An engine's choke is worked by a 4 mm steel rod that slides 20 mm through a 2 mm steel bracket, and this part guides it there and holds it wherever the hand leaves it. The hold must be at least 0.2 N against the engine's shake and at most 0.8 N, because a small solenoid has to move the rod as well. The bracket has a 7 mm hole, open to one side through a 6.3 mm slot; at every position the rod is straight from 5 mm in front of the sheet's middle to 19.6 mm behind it, but bent at both ends, so it can't be threaded through a closed hole. The place is warm and oily, and 20,000 are needed a year.

A tight bush can't hold within such a narrow band, since a few hundredths of a millimetre change its grip many times over. So guiding and holding are separated.

The bore is 4.25 mm, and the rod runs free in it. A tongue, 2 mm wide and 11 mm long, is cut into the wall and carries a pad that stands 0.6 mm into the rod's path. The rod gives way by 0.2 mm until it lies on both edges of the slit, so the tongue bends by 0.4 mm, and with moist nylon at 1 GPa it presses with about 0.5 N. The edges wedge the rod and bear about 0.95 N between them; at a friction of 0.3 on pad and edges that holds about 0.4 N, to be tested.

A 3.4 mm slit along the whole length lets the guide clip over the bent rod. Its 7 mm body then snaps through the bracket's slot, and two 11 mm collars, 2 mm apart, hold the sheet between them.

PA6 is springy and bears oil. It is injection-moulded, with two core pins that meet at the tongue's tip.

The model, in CadQuery:

```python
"""Choke guide. Slit, it clips over the rod, which runs free in its bore; a sprung tongue holds the rod where it is left, and lets the solenoid move it."""

import cadquery as cq

SIDES = (-1, 1)
SHEET = 2
CHOKE_ROD = 4
GUIDE = 7
GUIDE_ENDS = (-19, 5)
GUIDE_BORE, GUIDE_SLIT = CHOKE_ROD + 0.25, 3.4
TONGUE_W, TONGUE_ENDS, TONGUE_GAP, TONGUE_BITE = 2, (-15, -4), 1, 0.6  # the guide's friction spring, drawn free


def rod(d, z0, z1):
    return cq.Workplane("XY", origin=(0, 0, z0)).circle(d / 2).extrude(z1 - z0)


def slab(w, h, z0, z1):
    return cq.Workplane("XY", origin=(0, 0, z0)).rect(w, h).extrude(z1 - z0)


(tip, root), pad, wall = TONGUE_ENDS, CHOKE_ROD / 2 - TONGUE_BITE, (GUIDE + GUIDE_BORE) / 4

guide = rod(GUIDE, *GUIDE_ENDS)
for s in SIDES:
    guide = guide.union(rod(GUIDE + 4, s * SHEET / 2, s * (SHEET / 2 + 2)))
guide = guide.cut(rod(GUIDE_BORE, *GUIDE_ENDS))
guide = guide.cut(slab(GUIDE_SLIT, GUIDE, *GUIDE_ENDS).translate((0, -GUIDE / 2, 0)))

guide = guide.cut(slab(TONGUE_W + 2 * TONGUE_GAP, GUIDE, tip - TONGUE_GAP, tip).translate((0, GUIDE / 2, 0)))
for s in SIDES:
    gap = slab(TONGUE_GAP, GUIDE, tip, root)
    guide = guide.cut(gap.translate((s * (TONGUE_W + TONGUE_GAP) / 2, GUIDE / 2, 0)))

tongue_pad = (
    cq.Workplane("YZ")
    .polyline([(pad, tip), (wall, tip), (wall, tip + 5), (pad, tip + 1)])
    .close()
    .extrude(TONGUE_W / 2, both=True)
)

result = guide.union(tongue_pad)
```
